A small servomotor (0.56 kg, spigot Ø30 × 2.5, two M4 screws on Ø46 at 45°) drives a robot's wrist by a toothed belt and needs a mount that lets the belt be slipped on and tightened. From the wrist axis the motor belongs 142.5 mm back and 21 mm to the side; four M4 threads lie 110 and 186 mm back, 9 and 37 mm to the side, in a milled pocket 97 × 46 mm that runs from 98 to 195 mm back and from -1 to 45 mm to the side. The motor hangs through a window in the pocket's floor, 118 to 178 mm back. The motor's screws come from its own side, the pulley starts 10.3 mm above the pocket's floor, and the belt pulls up to 84 N at peak; 1,000 are required yearly, for use indoors.

Tension by sliding the whole motor needs no idler. The plate is 93 × 44 mm in a 97 mm pocket, so it can move 4 mm: 3 toward the wrist to get the belt over the pulley flanges, and 1 away to tighten it. Four slots, 4.5 mm wide and 4 mm between end centres, allow just that.

Height is short. With a 4 mm plate and 4 mm screw heads, 2.3 mm is left under the pulley. Since the motor's screws come from behind, the plate itself carries their threads, only one diameter deep; S355 steel holds them where aluminium would be doubtful.

The outline, the slots and the 30.3 mm hole for the spigot are laser cut. The two threads are drilled and tapped, and the plate is zinc plated.

The part in OpenSCAD (millimetres):

```openscad
// Belt plate.

$fn = 96;
eps = 0.01;

FOREARM = 445;
CLEAR = 4.5;  // M4
BELT_PLATE_T = 4;
BELT_MOTOR_Z = 21;
BELT_PLATE_SCREWS = [for (x = [259, 335], z = [9, 37]) [x, z]];

MOTOR_SPIGOT = 30;
MOTOR_PCD = 46;
MOTOR_SCREW = 4;
BELT_PITCH = 3;
BELT_TEETH = 120;
PULLEY_TEETH = 24;
BELT_CENTRES = (BELT_TEETH - PULLEY_TEETH) * BELT_PITCH / 2;
BELT_MOTOR_X = FOREARM - sqrt(pow(BELT_CENTRES, 2) - pow(BELT_MOTOR_Z, 2));

function polar(r, angle) = [r * cos(angle), r * sin(angle)];

function ring(pcd, count, start = 0) =
    [for (k = [0 : count - 1]) polar(pcd / 2, start + 360 * k / count)];

module panel(x0, x1, y0, y1, r) {
    translate([x0 + r, y0 + r])
        offset(r = r)
            square([x1 - x0 - 2 * r, y1 - y0 - 2 * r]);
}

module slot(length, d) {
    hull()
        for (x = [-length / 2, length / 2])
            translate([x, 0])
                circle(d = d);
}

MOTOR_BOLTS = ring(MOTOR_PCD, 2, 45);

// It slides 3 toward the wrist, to get the belt over the flanges, and 1 away
// from it for tension. The wrist axis crosses x = 445, y = 0, and the motor
// lies to the side of -y. z = 0 is the pocket's floor: the motor hangs below
// it, turned over from its own frame, and the pulley is above.
module belt_plate_flat() {
    difference() {
        panel(251, 344, -44, 0, 5);
        translate([BELT_MOTOR_X, -BELT_MOTOR_Z])
            circle(d = MOTOR_SPIGOT + 0.3);
        for (p = BELT_PLATE_SCREWS)
            translate([p[0] - 1, -p[1]])
                slot(4, CLEAR);
    }
}

difference() {
    linear_extrude(BELT_PLATE_T)
        belt_plate_flat();

    // motor threads
    for (p = MOTOR_BOLTS)
        translate([BELT_MOTOR_X - p[0], p[1] - BELT_MOTOR_Z, -eps])
            cylinder(d = MOTOR_SCREW, h = BELT_PLATE_T + 2 * eps);
}
```
